This open-topped case holds two lithium cells, each 18.5 mm across and 49.5 mm long, side by side in the underside of a classroom robot's control unit, and a pupil must take the 80 g pack out without tools. Measured up from the unit's underside and out from the bay's middle, the bay is 55.2 × 42.0 mm at its mouth and tapers 0.6° a side to a roof at 21.1 mm; a 1 mm lid closes the case from 19.9 mm up, upward-facing ledges lie 17.2 mm up and 25.2 mm out on both long sides, and finger notches 16.5 mm wide and 7.9 mm high open through the unit's sides, which lie about 27.7 mm out there. One end wall has a groove 3.2 mm wide and 1.5 mm deep, 12 mm off the middle, to prevent wrong insertion, and building pins may reach in to 20.15 mm from the middle, 4 mm up; 50,000 cases are needed a year.

The pack has to hang securely, yet come out by finger. I mould the case in ABS, which lets the latches be part of it. Its walls are 1.1 mm and its floor 1 mm thick. Three ribs rise between the cells and cradle them.

The body is 40.2 mm wide at the top and tapers downward, so at rest it clears the tips of the building pins by 0.2 mm. On the way in, its top just passes them. A guide rib on each side takes up the remaining width to 0.2 mm of play, with a lead-in at its top.

Each latch is a short arm, 12 mm wide and 1.2 mm thick, carrying a tall tab. The hook sits about 16 mm above the arm and overlaps the ledge by 1 mm. The load therefore pulls nearly straight along the tab and does not cam the hook off. The finger pads lie just inside the unit's sides, and their ribs stand about 0.1 mm proud. A 2.4 mm rib on one end fits the groove.

The model, in CadQuery:

```python
"""Battery case."""

import math
import cadquery as cq

M = 8  # one module, the hole pitch
PLAY = 0.1  # each face stands this far inside the grid
SNUG = 0.05  # play between the hook and the ledge under it
DRAFT = 0.6
HUB_W = 7 * M
HUB_SEAM = 3 * M
KEY_Y, KEY_W, KEY_H = 12, 2.4, 1.5  # a rib on one end lets the battery in one way only
LATCH_W, LATCH_H = 16, 7.6
LEDGE_Y, LEDGE_Z, CATCH = 25.2, 17.2, 1  # and the hook's overlap
ARM_W, ARM_T, TAB_T, HOOK_H = 12, 1.2, 1.3, 2.4
CASE_L, CASE_W, CASE_H, CASE_WALL, CASE_SKIN = 54.4, 40.2, 19.9, 1.1, 1  # its sides stand clear of pins in the hub's side holes
GUIDE_Y, GUIDE_LEAD = 20.6, 1.5  # a guide rib on each side, 0.2 from the bay's wall, and its lead-in
CELL_D = 18.5
CELL_Y = 9.5
CELL_ROOM = 0.15
CELL_Z = CASE_H - CELL_ROOM - CELL_D / 2
SADDLE_PITCH = 18
SADDLE_T = 1.2
SADDLE_TOP = 6
BOTH = (-1, 1)


def lean(depth):
    """What the draft takes over that depth."""
    return depth * math.tan(math.radians(DRAFT))


def oblong(w, h, r, corners=None):
    return cq.Sketch().rect(w, h).vertices(corners).fillet(r)


TAB_Y = (LEDGE_Y - 0.2 - TAB_T, LEDGE_Y - 0.2)

floor, arm, face = PLAY + CASE_SKIN, PLAY + ARM_T, HUB_W / 2 - 0.2
root, (inner, outer), tip = GUIDE_Y + lean(CASE_H), TAB_Y, LEDGE_Y + CATCH

case = (
    cq.Workplane("XY", origin=(0, 0, CASE_H))
    .placeSketch(oblong(CASE_L, CASE_W, 1.5))
    .extrude(PLAY - CASE_H, taper=DRAFT)
)
key = (
    cq.Workplane("XY", origin=(CASE_L / 2, KEY_Y, CASE_H))
    .rect(2 * KEY_H, KEY_W)
    .extrude(PLAY - CASE_H, taper=DRAFT)
)
cavity = (
    cq.Workplane("XY", origin=(0, 0, CASE_H))
    .placeSketch(oblong(CASE_L - 2 * CASE_WALL, CASE_W - 2 * CASE_WALL, 0.5))
    .extrude(floor - CASE_H, taper=DRAFT)
)
case = case.union(key).cut(cavity)

# saddles under the cells
cells = (
    cq.Workplane("YZ")
    .pushPoints([(y * CELL_Y, CELL_Z) for y in BOTH])
    .circle(CELL_D / 2 + CELL_ROOM)
    .extrude(CASE_L / 2, both=True)
)
saddles = (
    cq.Workplane("XY", origin=(0, 0, floor))
    .rarray(SADDLE_PITCH, 1, 3, 1)
    .rect(SADDLE_T, 9)
    .extrude(SADDLE_TOP - floor, taper=DRAFT)
    .cut(cells)
)

# A latch: a short spring arm and a tall tab with a ribbed finger pad. The hook pulls within 11 degrees of the line from the arm,
# well inside its angle of friction, so no load cams it off the ledge
hook = [(outer, LEDGE_Z + SNUG), (tip, LEDGE_Z + SNUG), (tip, LEDGE_Z + 0.5), (outer - PLAY, LEDGE_Z + HOOK_H)]
rounded = [(inner - PLAY, arm + 0.4), (inner - 0.5, arm), (root + 0.4, arm), (root - PLAY, arm + 0.5)]
sides = (
    cq.Workplane("XY", origin=(0, HUB_W / 2, PLAY))
    .rect(ARM_W, HUB_W)
    .extrude(HUB_SEAM - PLAY, taper=DRAFT)
)
latch = (
    cq.Workplane("YZ")
    .polyline([(root - PLAY, PLAY), (outer, PLAY), *hook, (inner + PLAY, LEDGE_Z + HOOK_H), *rounded])
    .close()
    .extrude(M, both=True)
    .intersect(sides)
)

in_wall, crest = (CASE_W - CASE_WALL) / 2, (GUIDE_Y + lean(GUIDE_LEAD), CASE_H - GUIDE_LEAD)
guide = (  # the guide rib
    cq.Workplane("YZ")
    .polyline([(in_wall, PLAY), (root, PLAY), crest, (CASE_W / 2, CASE_H), (in_wall, CASE_H)])
    .close()
    .extrude(M, both=True)
)
latch = latch.union(guide)

for inset, back, front in ((0, outer - PLAY, face - 0.7), (1, face - 0.7, face - 0.4)):
    top = LATCH_H - inset
    pad = (
        cq.Workplane("ZX", origin=(0, back, (PLAY + top) / 2))
        .placeSketch(oblong(top - PLAY, LATCH_W - 2 * (PLAY + inset), 3 - inset, ">X"))
        .extrude(front - back, taper=DRAFT)
    )
    latch = latch.union(pad)

for z in (2.2, 4.6):
    grip = (
        cq.Workplane("ZX", origin=(0, face - 0.4, z))
        .placeSketch(oblong(1, 9.5, 0.45))
        .extrude(0.4, taper=DRAFT)
    )
    latch = latch.union(grip)

result = case.union(saddles).union(latch).union(latch.rotate((0, 0, 0), (0, 0, 1), 180))
```
